To connect a valve actuator, the electrician opens one lid on its side. It will be opened outdoors, perhaps in the wet, and afterwards it must again keep out rain and flooding (IP67), at -30 to 70 °C.

The housing's joint face is upright and flat. Its outline is a square with arched sides, 113 mm across the middle. In it is a round opening of 96 mm, centred on the face. Four M6 threads, 11 mm deep, stand on an 83 mm square about the same centre. The terminals end 21 mm behind the face, and their wires need more room than that. The lid may stand out up to 44 mm.

The seal must not drop out when the lid comes off. Screw heads shouldn't stick out where they can be knocked. The lid must be earthed through the housing, and weight counts, as one fitter lifts the valve. Volume is 3,000 a year.

The seal lies in the lid's face, in a ring groove between the 96 mm opening and the screws. The groove is 1.5 mm deep and squeezes a 2 mm O-ring by 25%. Its inner wall is 99.3 mm across, so a ring of 97 mm bore sits stretched by about 2% and stays on the lid.

The lid is hollowed 14.5 mm deep, which gives the wires 35 mm in front of the terminals. Its end wall is 3.5 mm thick, and the whole lid stands out 18 mm.

The flange is 10 mm thick, with four 6.6 mm holes. Raised corners stand round the inner half of each screw head: the pockets in them are 8 mm deep, and an M6 head on a 1.6 mm washer needs 7.6 mm. They widen toward the front, so that water runs out. Toward the lid's corner they are open, so a knock from there can still reach a head, though it lies inside the flange's edge. This misses the need: the raised corners must close round the heads. The screws stand 58.7 mm from the lid's centre, so a pocket of 7 mm radius and a 3 mm wall reach 68.7 mm at the front, and about 70 mm at the foot with draft. The flange's corners reach 66 mm now and must grow by 4 mm, past the edge of the housing's face.

A356 is light and suits a gravity die, whereas the thick flange rules out pressure die casting. Side walls have draft. The joint face is machined and kept free of powder coat, so the housing earths the lid.

The part in OpenSCAD (millimetres):

```openscad
// Terminal lid. It lies on its joint face, which is z = 0, and stands out along +z.

$fn = 96;
eps = 0.01;

STOCK = 1;
SEAL_DEEP = 1.5;
SEAL_WIDE = 2.7;
M6_CLEAR = 6.6;
LID_SCREW = 41.5;
LID = [56.5, 47.5, 8];  // side, corner, corner radius
LID_FLANGE = 10;
LID_H = 18;
LID_SEAL_R = 51;

FLANGE_DRAFT = 2;
FLANGE_FILLET = 1;
GUARD = [20, 22];
GUARD_R = 1.5;
GUARD_DRAFT = 5;
SLOT_LONG = 8;
SLOT_WIDE = 14;
SLOT_DRAFT = 4;

// Points of the counterclockwise arc from a to b.
function arc(a, b, r, steps = 24) =
    let (
        chord = b - a,
        l = norm(chord),
        c = (a + b) / 2 + [-chord.y, chord.x] / l * sqrt(r * r - l * l / 4),
        start = atan2(a.y - c.y, a.x - c.x),
        sweep = 2 * asin(l / 2 / r)
    )
    [
        a,
        for (i = [1 : steps - 1])
            c + r * [cos(start + sweep * i / steps), sin(start + sweep * i / steps)],
        b
    ];

// Revolves (r, z) points about z.
module turned(profile) {
    rotate_extrude($fn = 240) polygon(profile);
}

// A square with arched sides.
module bulged(side, corner, radius) {
    rise = side - corner;
    arch_r = (rise * rise + corner * corner) / (2 * rise);
    offset(r = radius) offset(delta = -radius)
        intersection_for (a = [0 : 90 : 270])
            rotate(a) translate([side - arch_r, 0]) circle(arch_r, $fn = 360);
}

module flange() {
    fillet_z = LID_FLANGE - FLANGE_FILLET;
    fillet_in = (fillet_z + STOCK) * tan(FLANGE_DRAFT) + FLANGE_FILLET / cos(FLANGE_DRAFT);
    steps = 12;
    // inset and height of each section
    sections = [
        [0, -STOCK],
        for (i = [0 : steps])
            let (a = FLANGE_DRAFT + (90 - FLANGE_DRAFT) * i / steps)
            [fillet_in - FLANGE_FILLET * cos(a), fillet_z + FLANGE_FILLET * sin(a)]
    ];
    hull()
        for (s = sections)
            translate([0, 0, s[1]]) mirror([0, 0, 1]) linear_extrude(0.001)
                offset(delta = -s[0]) bulged(LID[0], LID[1], LID[2]);
}

module guard() {
    h = LID_H - LID_FLANGE + 2;
    hull()
        for (x = [-1, 1], y = [-1, 1])
            translate([x * (GUARD.x / 2 - GUARD_R), y * (GUARD.y / 2 - GUARD_R), 0])
                cylinder(h = h, r1 = GUARD_R, r2 = GUARD_R - h * tan(GUARD_DRAFT));
}

module screw_slot() {
    h = LID_H - LID_FLANGE;
    hull()
        for (x = [-1, 1])
            translate([x * SLOT_LONG / 2, 0, 0])
                cylinder(h = h + eps,
                         r1 = SLOT_WIDE / 2 - h * tan(SLOT_DRAFT),
                         r2 = SLOT_WIDE / 2 + eps * tan(SLOT_DRAFT));
}

module lid_room() {
    turned([
        [0, -STOCK], [47, -STOCK],
        each arc([46.3, LID_H - 7.5], [42.3, LID_H - 3.5], 4.1),
        [0, LID_H - 3.5]
    ]);
}

module lid_casting() {
    difference() {
        union() {
            flange();
            turned([
                [0, 1], [51.5, 1],
                each arc([51, LID_H - 6], [45, LID_H], 6.2),
                [0, LID_H]
            ]);
            // guards round the screws
            for (a = [45 : 90 : 315])
                rotate(a) translate([50.5, 0, LID_FLANGE - 2]) guard();
        }
        for (a = [45 : 90 : 315])
            rotate(a) translate([norm([LID_SCREW, LID_SCREW]) + 4, 0, LID_FLANGE])
                screw_slot();
        lid_room();
    }
}

difference() {
    lid_casting();

    // stock under the sealing face
    translate([0, 0, -2 * STOCK]) cylinder(h = 2 * STOCK, d = 140);

    // seal groove
    turned([
        [LID_SEAL_R - SEAL_WIDE / 2, -eps],
        [LID_SEAL_R + SEAL_WIDE / 2, -eps],
        [LID_SEAL_R + SEAL_WIDE / 2, SEAL_DEEP],
        [LID_SEAL_R - SEAL_WIDE / 2, SEAL_DEEP]
    ]);

    // screw holes
    for (x = [-1, 1], y = [-1, 1])
        translate([x * LID_SCREW, y * LID_SCREW, -STOCK])
            cylinder(h = LID_FLANGE + STOCK + eps, d = M6_CLEAR);
}
```
